Fire water enters our robot at a threaded socket at the back and has to reach a throttle valve further forward. This part carries it between them.

Measured forward from the shoulder inside the socket:
- Socket: shoulder at 0, recess 114.6 in diameter and 12 deep, water bore 96.
- Saddle: a 4 mm plate under the line, cut out to a diameter of 114.5, from 48 to 52. It holds the line down.
- Throttle: shoulder at 264, recess 114.6 in diameter and 12 deep, water bore 104.

The flow is 80 L/s and the pressure up to 13 bar. Two hoses can pull backward on the socket with 3,400 N together. The water may be dirty or salty and is drained after use. The whole line becomes one welded unit; the neighbours are of stainless steel. 200 a year.

Both recesses suit standard DN100 tube of 114.3 mm, which leaves 0.15 mm a side for pushing together and welding. So the part is a straight length of that tube, sawn square. It is 261 mm long. At 264 mm it would touch both shoulders, which is 3 mm too long: a tube welded into a recess needs about 1.5 mm of room at its end, or its growth in the heat strains the weld and can crack it. A line scribed 10.5 mm from each end then shows how far it goes into its recess, and sets the length of the line without a jig.

Stainless 304 welds to its neighbours and needs no coating inside for fresh water. Salty water is another matter: draining leaves salt in the narrow gaps between tube and recesses, where it eats into 304. After such use the line must be flushed with fresh water before it is drained. After welding, the unit is passivated.

A wall of 3 mm is chosen for welding rather than for strength. At 13 bar the hoop stress is 1.3 × 108.3 / (2 × 3) = 23 MPa, and the hoses' pull adds 3,400 / 1,049 = 3 MPa along the tube. The bore of 108.3 is wider than those of both neighbours, so the pipe doesn't narrow the way; at 80 L/s the water runs at 8.7 m/s.

CAD program (build123d, mm):

```python
"""Tail pipe."""

from build123d import *

PIPE_D = 114.3
PIPE_WALL = 3
PIPE_FROM = 128
THROTTLE_Y = 420
THROTTLE_SEAT = 28
WELD_GAP = 1.5  # room for the tube's growth in the heat, at each shoulder
TAIL_PIPE_L = THROTTLE_Y - THROTTLE_SEAT - PIPE_FROM - 2 * WELD_GAP


def rod(d, z0, z1, at=(0, 0), plane=Plane.XY, mode=Mode.ADD):
    add(Solid.make_cylinder(d / 2, z1 - z0, Plane(plane.from_local_coords((*at, z0)), plane.x_dir, plane.z_dir)), mode=mode)


def pipe_length(length):
    """A tube that starts clear of the socket's shoulder, which lies at z = 0."""
    rod(PIPE_D, WELD_GAP, WELD_GAP + length)
    rod(PIPE_D - 2 * PIPE_WALL, WELD_GAP, WELD_GAP + length, mode=Mode.SUBTRACT)


with BuildPart() as p:
    pipe_length(TAIL_PIPE_L)

result = p.part
```
